The stiff conduit that brings wire to a robot's feeder must be held behind it, so that its pull doesn't reach the feeder's inlet. The part is bolted to the left flank of the feeder's steel bracket by two M5 screws, level with each other and 38 mm apart. Take the front one as zero. The conduit's clamp is bolted to the part's inner side by two M4 screws, 173 and 185 mm to the rear and 68 mm up; it holds the conduit 84 mm up, 37 mm to the right of the part's middle. The wire straightener, from 51 mm up and as far as 77 mm back, must stay open from the left for adjustment. Reckon with up to 100 N in any direction at the clamp; ordinary pulls are smaller but come thousands of times a day. 1,500 a year.

A sideways pull decides the thickness. From the clamp to the rear M5 screw is 141 mm, so 100 N bends the plate there with 14 N m. At the 5.5 mm hole 12.5 mm of width is left. With 8 mm thickness the bending stress is about 106 MPa; at 4 mm it would be over 420, more than S355 can bear. The conduit runs 84 mm above the screws, so the pull also twists the strip with 8.4 N m. At the hole that adds about 45 MPa of shear; the two together count as about 132 MPa, under two fifths of S355's yield. Its life under the smaller daily pulls is to be tested.

The outline is a step. A strip 18 mm high lies along the bracket's flank, a leg 18 mm wide rises 81 mm behind the front screw, and a top strip 17 mm high runs back to the clamp. The leg stands behind the straightener, so its rolls can be reached from the left.

Everything lies in one plane, so it is laser cut from plate with no folding. The inner corner where the leg meets the lower strip is a 3 mm radius, the outer ones up to 16. It is painted like the bracket.

CAD program (FreeCAD, mm):

```python
"""Conduit stay, drawn flat: X forward, Y up, Z to the right from the outer face. The front M5 screw is at X -85, Y 17."""

import FreeCAD as App
import Part
from FreeCAD import Vector

CLEAR = {3: 3.4, 4: 4.5, 5: 5.5, 6: 6.6, 8: 9, 10: 11, 12: 13.5, 14: 15.5, 16: 18}  # ISO 273
STAY_THICK = 8
# Corners (x, y, radius)
STAY_SIDE = [(-76, 8, 3), (-76, 26, 3), (-166, 26, 3), (-166, 94, 16), (-278, 94, 3), (-278, 77, 3), (-184, 77, 3), (-184, 8, 6)]
STAY_BOLTS = [(-85, 17), (-123, 17)]  # M5
CONDUIT_CLAMP = Vector(-264, 85, 0)
CONDUIT_BOLTS = [(CONDUIT_CLAMP.x - 6, CONDUIT_CLAMP.y), (CONDUIT_CLAMP.x + 6, CONDUIT_CLAMP.y)]  # M4


def drill(shape, points, d):
    holes = [Part.makeCylinder(d / 2, STAY_THICK + 2, Vector(x, y, -1)) for x, y in points]
    return shape.cut(holes)


corners = [Vector(x, y, 0) for x, y, radius in STAY_SIDE]
stay = Part.Face(Part.makePolygon(corners + corners[:1])).extrude(Vector(0, 0, STAY_THICK))

for x, y, radius in STAY_SIDE:
    middle = Vector(x, y, STAY_THICK / 2)
    stay = stay.makeFillet(radius, [e for e in stay.Edges if e.CenterOfMass.distanceToPoint(middle) < 0.01])

stay = drill(stay, STAY_BOLTS, CLEAR[5])
stay = drill(stay, CONDUIT_BOLTS, CLEAR[4])

result = stay
Part.show(result)
```
